This plate joins four legs, a swing servo and the box below in an indoor robot; ten a year. Datum: middle of the top face. Each leg stands on a diagonal at radius 100, with four M3 screws on a 14 mm circle round a conical peg, 8 wide and 1.5 high. It pulls outward with 44 N and lifts with 32 N. Leg housings begin at radius 128, but a 14 mm fillet under each one's lug reaches in to 114, level with the top face. The servo's output is at the centre; its 40 × 20 case is centred at x 10, its lugs rest on the top face, and its screws are 48 × 10 apart. Walls stand against all four sides at 100, with M3 screws at ±35 along each, 4 below the top. Ledges meet the plate 5 below the top. A 12 mm glide sweeps the top at radius 55, 135 degrees either way from +x. Leads pass near each leg and at x −31; the last is tied below, at x −24.5.

The glide needs a smooth track, so the deck is printed in PLA with its top face down. It is an octagon 200 mm across flats and 5 mm thick, as the ledges ask. The underside is sunk by 3 mm to save mass. Ribs 22 mm wide stay at full thickness along the diagonals, where the legs pull, with 8 mm ribs between them and a solid island round the servo.

A wall screw 4 mm below the top would break out of a 5 mm plate. Eight bosses therefore reach 9.5 mm down, each with a slot from above for a nut.

The servo's screws bite into pads 9 mm deep. Each leg gets four insert holes and a conical seat that locates it. The lead holes are 15 mm wide; those at radius 70 start just outside the glide's track, which ends at 61. A post under the plate holds the tie for the lead at the centre.

The part in CadQuery (millimetres):

```python
"""Deck. Origin in the middle of its top face, on the swing servo's axis."""

import cadquery as cq
from math import cos, radians, sin, sqrt, tan

BODY_AF = 200
CORNER_CUT = 40
LEG_ANGLES = (45, 135, 225, 315)
ROD_R = 159  # from the centre to the upright axis from which each leg's own sizes are measured
HALF = BODY_AF / 2
PRINT_GAP = 0.3  # a side, where a print slides
PILOT_GAP = 0.15  # a side, on pilots in prints
EDGE = 0.4
LEAD_IN = 0.8
CLEAR = {2: 2.4, 2.5: 2.9, 3: 3.4, 4: 4.5, 5: 5.5}  # ISO 273 medium
NUT = {3: (5.5, 2.4), 4: (7, 3.2), 5: (8, 4.7)}  # ISO 4032: across flats, height
INSERT_WALL = 0.5
PEG_D, PEG_H = 8, 1.5  # conical locating pegs
PLATE_T = 5
DECK_Z = 157
LUG_R = 100
LUG_PCD = 14
CABLE_HOLE_D = 15
CABLE_HOLE_R = 70
CENTRE_HOLE_X = -31
DECK_RECESS, DECK_RIM, DECK_RIB_W, DECK_ISLAND = 3, 6, (8, 22), (86, 30)
WALL_SCREW_SPAN = 70
WALL_SCREW_DROP = 4
WALL_NUT_IN = 8
NUT_BOSS_W, NUT_BOSS_L, NUT_BOSS_H = 12, 15, 9.5
TIE_W = 2.5
LEAD_POST_T, LEAD_POST_W, LEAD_POST_END = 4, 6, 3.5  # the battery's lead is tied to a post under the deck
DECK_TIE_X, DECK_TIE_Z = -24.5, 143
LUG_X = LUG_R - ROD_R
LEAD_GROOVE_W, LEAD_GROOVE = 5, 2  # lets a servo's flat lead down beside its case
RC_L = 40
RC_W = 20
RC_X = 10  # the case's middle, from the output
RC_LUG_L = 54
RC_HOLES = (48, 10)
RC_PILOT_D, RC_PAD_H = 2.3, 9
QUADRANTS = ((1, 1), (-1, 1), (-1, -1), (1, -1))
POWER_WIRE = 3


def polar(r, angle):
    return r * cos(radians(angle)), r * sin(radians(angle))


def turned(angle, x, y):
    """The place x, y, turned about the deck's axis."""
    return cq.Location((0, 0, 0), (0, 0, 1), angle) * cq.Location((x, y, 0))


def slab(x0, x1, y0, y1, z0, z1):
    """A block between two corners."""
    return cq.Workplane("XY", origin=(x0, y0, z0)).box(x1 - x0, y1 - y0, z1 - z0, centered=False)


def peg(gap=0):
    """A conical locating peg that points down from the origin, or with a gap its seat."""
    return cq.Solid.makeCone(PEG_D / 2 + gap, PEG_D / 2 - PEG_H, PEG_H + gap, dir=cq.Vector(0, 0, -1))


def copies(shape, places):
    return cq.Workplane("XY").pushPoints(places).eachpoint(lambda loc: shape.moved(loc))


def octagon(inset=0):
    half, side = HALF - inset, HALF - CORNER_CUT - inset * tan(radians(45 / 2))
    return [(half, -side), (half, side), (side, half), (-side, half), (-half, side), (-half, -side), (-side, -half), (side, -half)]


def lead_post(z0, z1):
    """Hangs from z0 beside the battery's lead at the origin; a knob at its end keeps the tie at z1 on."""
    x0, x1, side = POWER_WIRE / 2, POWER_WIRE / 2 + LEAD_POST_T, LEAD_POST_W / 2
    post = slab(x0, x1, -side, side, z1 - LEAD_POST_END, z0)
    return post.union(slab(x0, x1, -side - PRINT_GAP, side + PRINT_GAP, z1 - LEAD_POST_END, z1 - TIE_W / 2 - PRINT_GAP))


def grid(x, y, span):
    return [(x + sx * span[0] / 2, y + sy * span[1] / 2) for sx, sy in QUADRANTS]


LUG_HOLES = [(LUG_X + x, y) for x, y in (polar(LUG_PCD / 2, a) for a in (90, 270, 0, 180))]
PLATE_HOLES = [turned(a, ROD_R + x, y) for a in LEG_ANGLES for x, y in LUG_HOLES]
RC_SCREWS = grid(RC_X, 0, RC_HOLES)
WALL_SCREWS = [turned(a, 0, s * WALL_SCREW_SPAN / 2) for a in (0, 90, 180, 270) for s in (1, -1)]

nut_af, nut_h = NUT[3]
deck = cq.Workplane("XY").polyline(octagon()).close().extrude(-PLATE_T).edges("#Z").chamfer(EDGE)

# The underside is sunk between ribs that run to the legs
recess = (
    cq.Workplane("XY", origin=(0, 0, -PLATE_T))
    .polyline(octagon(DECK_RIM))
    .close()
    .extrude(DECK_RECESS)
    .cut(cq.Workplane("XY").box(*DECK_ISLAND, 4 * PLATE_T))
)
for a in (0, 45, 90, 135):
    rib = cq.Workplane("XY").box(2 * BODY_AF, DECK_RIB_W[a in LEG_ANGLES], 4 * PLATE_T)
    recess = recess.cut(rib.rotate((0, 0, 0), (0, 0, 1), a))
deck = deck.cut(recess)

# Bosses under the edge, with a slot for each wall screw's nut
boss = (
    slab(HALF - NUT_BOSS_L, HALF, -NUT_BOSS_W / 2, NUT_BOSS_W / 2, -NUT_BOSS_H, DECK_RECESS - PLATE_T)
    .faces("<Z")
    .edges()
    .chamfer(LEAD_IN)
)
deck = deck.union(copies(boss.val(), WALL_SCREWS))
slot = nut_af + 2 * PILOT_GAP
nut_slot = slab(HALF - WALL_NUT_IN - nut_h - PRINT_GAP, HALF - WALL_NUT_IN, -slot / 2, slot / 2, -WALL_SCREW_DROP - slot / sqrt(3), 0)
screw_hole = cq.Workplane("YZ", origin=(HALF, 0, -WALL_SCREW_DROP)).circle(CLEAR[3] / 2).extrude(-NUT_BOSS_L)
deck = deck.cut(copies(nut_slot.val(), WALL_SCREWS)).cut(copies(screw_hole.val(), WALL_SCREWS))

# Standard servo: cut-out, and pads for its four screws
deck = (
    deck.union(slab(RC_X - RC_LUG_L / 2 - 2, RC_X + RC_LUG_L / 2 + 2, -RC_W / 2 + 1, RC_W / 2 - 1, -RC_PAD_H, -PLATE_T))
    .cut(cq.Workplane("XY", origin=(RC_X, 0, 0)).box(RC_L + 2 * PRINT_GAP, RC_W + 2 * PRINT_GAP, 3 * RC_PAD_H))
    .edges(cq.selectors.BoxSelector((RC_X - RC_L / 2 - 1, -RC_W / 2 - 1, -0.1), (RC_X + RC_L / 2 + 1, RC_W / 2 + 1, 0.1)))
    .chamfer(EDGE)
    .cut(slab(RC_X - RC_L / 2 - LEAD_GROOVE, RC_X, -LEAD_GROOVE_W / 2, LEAD_GROOVE_W / 2, -RC_PAD_H, 0))
    .pushPoints(RC_SCREWS)
    .hole(RC_PILOT_D)
)

# Cable holes
deck = (
    deck.pushPoints([(CENTRE_HOLE_X, 0)] + [polar(CABLE_HOLE_R, a) for a in LEG_ANGLES])
    .cskHole(CABLE_HOLE_D, CABLE_HOLE_D + 2 * EDGE, 90)
    .union(lead_post(-PLATE_T, DECK_TIE_Z - DECK_Z).translate((DECK_TIE_X, 0, 0)))
)

# Inserts and a peg seat for each leg
deck = (
    deck.pushPoints(PLATE_HOLES)
    .hole(3 + 2 * INSERT_WALL, 2 * PLATE_T)
    .cut(copies(peg(PILOT_GAP), [polar(LUG_R, a) for a in LEG_ANGLES]))
)

result = deck
```
